Needed at 800 a year, two for each robot gripper, this part closes the short end of a box that is open below and keeps blown sand off the air hoses inside. From the middle of the roof's top edge, the 12 mm thick roof has M6 threads in its end face, 6 mm down, at 90 and 240 mm to both sides. Two upright bars, 90 mm to either side, have threads 40 and 74 mm down, and two corner blocks have one each, 298 mm out and 162 mm down; all these faces lie in one plane. The long side walls stand with their outer faces 310 mm out, reach 2 mm above the roof and end 192 mm below its top.

All the faces that it meets lie in one plane, so a flat plate will do, with no bend. I laser-cut it from 2 mm 5052-H32, which is light at the end of an arm and stands damp.

It is 620 mm wide and 194 mm high, flush with the outer faces of the side walls and with their upper and lower edges. So it covers their cut ends, and no gap faces the sand. The corners have a 4 mm radius, which at the bottom leaves a tip of each wall's square end bare, up to 4 mm high and 2 mm wide.

Ten M6 screws hold it. Four go into the roof's edge and carry it. Four go into the upright bars, which stiffen the sheet where it would drum. The last two, low in the corners, tie it to the side walls through the corner blocks, so that the open lower edge of the box keeps its shape.

The part in CadQuery (millimetres):

```python
"""End skirt, where it stands in the gripper: z points up, the roof's top is at z = -20, the middle of the box at x = y = 0 and the plate's outer face at x = -415."""

import cadquery as cq


def grid(us, vs):
    return [(u, v) for u in us for v in vs]


CLEARANCE = 6.6  # M6, ISO 273, medium

BOX_LONG, BOX_WIDE, BOX_TOP, BOX_BOTTOM, SKIRT = 830, 620, -20, -212, 2
STAY = 20
STAY_Y = 90
CORNER_Y = BOX_WIDE / 2 - SKIRT - STAY / 2
STAY_LEVELS, CORNER_LEVEL = (-60, -94), -182

END_SKIRT_SCREWS = grid((-240, -STAY_Y, STAY_Y, 240), (BOX_TOP - 6,))
STAY_SCREWS = grid((-STAY_Y, STAY_Y), STAY_LEVELS) + grid((-CORNER_Y, CORNER_Y), (CORNER_LEVEL,))

top = BOX_TOP + SKIRT
outer_face = cq.Workplane("YZ", origin=(-BOX_LONG / 2, 0, 0))

plate = (
    outer_face
    .center(0, (BOX_BOTTOM + top) / 2)
    .rect(BOX_WIDE, top - BOX_BOTTOM)
    .extrude(SKIRT)
    .edges("|X")
    .fillet(4)
)

holes = (
    cq.Workplane("YZ", origin=(-BOX_LONG / 2, 0, 0))
    .pushPoints(END_SKIRT_SCREWS + STAY_SCREWS)
    .circle(CLEARANCE / 2)
    .extrude(SKIRT)
)

result = plate.cut(holes)
```
